Two people carry an 11 kg brush unit by its end plates, and each may pull outward with 110 N at a point 117 mm ahead of the rail's front face; the joint between plate and rail, which is 40 high and 20 deep, needs bracing on the inside. In that corner, M5 screws come through the plate 21 ahead of the rail's face, 10 above and 10 below its mid-height, and an M5 bolt comes through the rail at mid-height, 60 from the plate. Turning bristles end 14 from the plate and pass 21 from the rail, so no spanner gets in behind. The place is always wet, and 800 are made a year.

I brace the joint with an angle bent from 3 mm 5052, 38 high so that it stays within the rail. The short leg is 31 long, just past the plate's screws, and the long one 70, past the bolt.

If the plate pivots on the rail's back edge and the bracket takes everything, its two screws see 110 x 137 / 41 = 368 N. With 18 mm of lever to the other leg, that bends the short one with 6.6 N m. Over 38 x 3 mm that makes about 116 MPa, against a yield near 190. A 2 mm sheet would pass yield.

The three holes are 6.4, for press-in M5 nuts. All screws can then be driven from outside, and the nuts stand only 2 proud, clear of the bristles. The piece is tumbled after bending.

The model, in build123d:

```python
"""Corner bracket. Its heel lies in the corner between the rail (x = 0) and the end plate (y = 0)."""

from build123d import *

CLINCH = {3: (4.2, 6.3, 1.5), 5: (6.4, 8.7, 2), 6: (8.7, 11, 4)}  # hole, body, height
WALL = 3
RAIL_X = 431
RAIL_W = 20
RAIL_FRONT = RAIL_X + RAIL_W / 2
RAIL_CORES = (-RAIL_W / 2, RAIL_W / 2)
SPAN = 660
CORNER_X, CORNER_BOLT_Y, CORNER_LEGS, CORNER_H = 462, 600, (31, 70), 38
UP = (0, 0, 1)
FORE = (1, 0, 0)
LEFT = (0, 1, 0)
UNDER = (Align.CENTER, Align.CENTER, Align.MAX)


def at(origin, z=UP, x=None):
    """A place whose z axis points along z."""
    return Location(Plane(origin, x_dir=x or (LEFT if abs(Vector(z).X) > 0.5 else FORE), z_dir=z))


def folded(plane, points, t, radius=None):
    """The section of bent sheet: one face follows the points, and the metal lies to their left. The inside radius is t unless given."""
    path = [Vector(p) for p in points]
    ways = [(b - a).normalized() for a, b in zip(path, path[1:])]
    sides = [Vector(-w.Y, w.X) for w in ways]
    mitres = [sides[0], *((a + b) / (1 + a.dot(b)) for a, b in zip(sides, sides[1:])), sides[-1]]
    other = [p + m * t for p, m in zip(path, mitres)]
    with BuildSketch(plane) as section:
        Polygon(*[(p.X, p.Y) for p in path + other[::-1]], align=None)
        for k in range(1, len(path) - 1):
            inner, outer = (other[k], path[k]) if ways[k - 1].cross(ways[k]).Z > 0 else (path[k], other[k])
            for corner, r in ((inner, radius or t), (outer, (radius or t) + t)):
                fillet(section.vertices().sort_by_distance(corner)[0], r)
    return section.sketch


def holes(places, d, depth):
    """Cuts plain holes, down from each place."""
    with Locations(*places):
        Cylinder(d / 2, depth, align=UNDER, mode=Mode.SUBTRACT)


with BuildPart() as bracket:
    extrude(folded(Plane.XY, [(0, CORNER_LEGS[1]), (0, 0), (CORNER_LEGS[0], 0)], WALL), CORNER_H / 2, both=True)
    holes([at((CORNER_X - RAIL_FRONT, WALL, z), LEFT) for z in RAIL_CORES] + [at((WALL, SPAN - CORNER_BOLT_Y, 0), FORE)], CLINCH[5][0], WALL)

result = bracket.part
```
